- Holds a fibre collimator, 5 mm across and 20 mm long, and lets a fitter aim its beam to about 0.1 mrad, then fix it.
- Datum: beam axis at the rear face of a stainless mount, z up.
- The mount has a 90° cone in that face, 8 mm wide at the mouth, narrowing to a 6 mm through bore.
- Round the cone are M2 threads at (y, z) = (0, 6.5), (-6, -2.5), (6, -2.5). Screws 10 mm long should enter 3 to 4 mm.
- The fibre's polarisation axis is set at 45° when the collimator is bonded in; refitting must not change it.
- The lid is 10 mm above the axis, the housing floor 12 mm below.
- No load but a slack fibre; 15 to 30 °C.
- 150 a year.

Fine aim in a conical seat calls for a ball. The barrel is turned from nickel silver, which slides on stainless steel without seizing. Ball and bore are cut in one chucking, so the beam passes through the pivot.

A ball of 5 mm radius touches the 90° cone on a 7.1 mm circle, between the 8 mm mouth and the 6 mm bore. The nose is cut off 4 mm from the ball's centre. The 5.03 mm bore leaves a thin bond line round the collimator.

The 18 mm flange clears the lid by 1 mm. It is 5.5 mm thick and stands 1.1 mm off the mount, so a 10 mm screw enters by 3.4 mm. One screw works 9 mm from the line through the other two. With 0.4 mm pitch, one degree of the key gives 0.4 / 360 / 9 = 0.12 mrad. All three tightened lock the barrel.

The screw pattern is uneven and fits in one position only, which keeps the polarisation axis but for the play in the 2.4 mm holes. That is 0.2 mm at a radius of 6.5 mm, or 1.8° either way, so refitting can turn the axis by 3.5° at most. The polariser that the beam meets next then passes only 0.4% less light, but the brief allows no change, so the barrel as drawn misses it. The play must be taken up the same way each time: when the axis is set and at every refit, turn the barrel clockwise, seen from behind, until its holes bear on the screws, and hold it there while they are tightened.

CAD program (FreeCAD, mm):

```python
"""Collimator barrel. Three screws rock it on its ball nose, by 0.12 mrad for a degree of the key, and lock it when all are tight.

The origin is the ball's centre, on the beam axis and 3.07 mm behind the mount's rear face; z points along the beam into the mount, y up.
"""

import FreeCAD as App
import Part
from FreeCAD import Vector

CLEAR = {2: 2.4, 2.5: 2.9, 3: 3.4, 4: 4.5}
EDGE = 0.3
BALL_R, BARREL_D, BARREL_BORE = 5, 18, 5.03
FLANGE_FROM, FLANGE_TO, NOSE_TO = -3.5, 2, 4  # from the ball's centre
TILT_SCREWS = [(0, 6.5), (-6, -2.5), (6, -2.5)]  # uneven, so that the barrel keys the fibre's slow axis at 45 degrees

nose = Part.makeSphere(BALL_R).common(Part.makeCylinder(BALL_R + 1, NOSE_TO))

flange = Part.makeCylinder(BARREL_D / 2, FLANGE_TO - FLANGE_FROM, Vector(0, 0, FLANGE_FROM))
rims = [e for e in flange.Edges if isinstance(e.Curve, Part.Circle)]
flange = flange.makeChamfer(EDGE, rims)

barrel = flange.fuse(nose).removeSplitter()

bottom = FLANGE_FROM - 1
depth = NOSE_TO - FLANGE_FROM + 2
holes = [Part.makeCylinder(BARREL_BORE / 2, depth, Vector(0, 0, bottom))]
for x, y in TILT_SCREWS:
    holes.append(Part.makeCylinder(CLEAR[2] / 2, depth, Vector(x, y, bottom)))
barrel = barrel.cut(holes)

result = barrel
Part.show(result)
```
